A height-adjustable post, 35 mm in diameter, slides up and down in a holder with a 35 mm bore. If its other stop has been removed, someone could pull it out upward with the boot on it. This part on the post's lower end prevents that.
- Post end: flat, with a central M8 thread 16 mm deep.
- Holder: flat underside around the bore, which the part meets from below.
- Load: a hand pull of about 200 N.
- Hands and cloths pass underneath, so nothing may protrude or cut.
- 100 a year.

All it takes is a disc wider than the bore. At 42 mm it overlaps the holder by 3.5 mm all round. Inside the chamfer the 200 N pull spreads over some 290 mm2, about 0.7 MPa, so the load sets no size here.

The thickness comes from the screw. A countersunk M8 head needs 4.5 mm of depth, and 8 mm leaves 3.5 mm of plain hole beneath it. The head lies flush, with nothing below to catch a cloth, and both rims have a 1 mm chamfer.

The disc is turned from 6061 bar in two set-ups and black anodised against disinfectant.

The model, in CadQuery:

```python
"""Post cap."""

import cadquery as cq

CLEARANCE = {3: 3.4, 4: 4.5, 5: 5.5, 6: 6.6, 8: 9, 10: 11, 12: 13.5}
POST_CAP = (42, 8)


result = (
    cq.Workplane("XY")
    .circle(POST_CAP[0] / 2)
    .extrude(-POST_CAP[1])
    .faces("|Z")
    .edges()
    .chamfer(1)
    .faces("<Z")
    .workplane(origin=(0, 0, -POST_CAP[1]))
    .cskHole(CLEARANCE[8], 2.24 * 8, 90)
)
```
